A field robot's arm hangs from this part, between two rails. Twenty a year.

Datum: the arm's vertical axis, x across the robot.

- The rails' undersides are level, 40 mm wide, centred at x = ±200 and slotted for M8.
- Below sits a reducer with a 95 mm flange and a 74 mm body that passes up through the part. Its twelve M3 screws lie on an 84 mm circle, the first at 15°.
- Above, a motor housing with a 95 mm flange takes the same screws, so the part is clamped between the two.
- The clamped faces must be 8 ± 0.05 mm apart, because they set the motor's and brake's positions on the shaft.
- Load: 135 N downward and a tilting moment of 35 N m in any direction.
- Open to damp and dust from below.

The clamped thickness decides the method. Rolled plate isn't flat or even enough for ±0.05 mm, so the blank is laser-cut from thicker 6061 plate and faced on both sides to 8 mm. The 74 mm seat is then bored and the screw holes drilled. Bare 6061 withstands the damp.

The plate is 440 x 140 mm and reaches the full width of both rails. Two M8 holes on each rail, 100 mm apart, resist tilting along the rails.

Two 90 x 80 mm windows save weight where the load is low. Across the rails the moment adds 35 / 0.4 = 88 N to one side's 68 N. At a window's inner edge, 123 mm from the screws, that bends the remaining 60 x 8 mm with 19 N m: 30 MPa, far below yield. Stiffness is the weaker point. The plate tilts slightly under full moment, and that has to be measured at the tool.

The model, in CadQuery:

```python
"""Arm plate. The reducer's seat, its underside in the robot, lies on z = 0, and z points down."""

import cadquery as cq

RAIL_X = 200
SEAT_T = 8
ARM_PLATE = (440, 140)
ARM_PLATE_SCREW = 50
WAVE_PCD = 84
WAVE_BODY = 74
CLEARANCE = {3: 3.4, 4: 4.5, 5: 5.5, 6: 6.6, 8: 9}


def joint_seat(body):
    """Bore and screw holes for a reducer; its seat lies on the workplane."""
    return (
        body.pushPoints([(0, 0)])
        .hole(WAVE_BODY)
        .polarArray(WAVE_PCD / 2, 15, 360, 12)
        .hole(CLEARANCE[3])
    )


windows = (
    cq.Workplane("XY")
    .pushPoints([(-122, 0), (122, 0)])
    .rect(90, 80)
    .extrude(-SEAT_T)
    .edges("|Z")
    .fillet(15)
)

plate = (
    cq.Workplane("XY")
    .rect(*ARM_PLATE)
    .extrude(-SEAT_T)
    .edges("|Z")
    .fillet(10)
    .cut(windows)
)
plate = joint_seat(plate)
plate = plate.rarray(2 * RAIL_X, 2 * ARM_PLATE_SCREW, 2, 2).hole(CLEARANCE[8])

result = plate
```
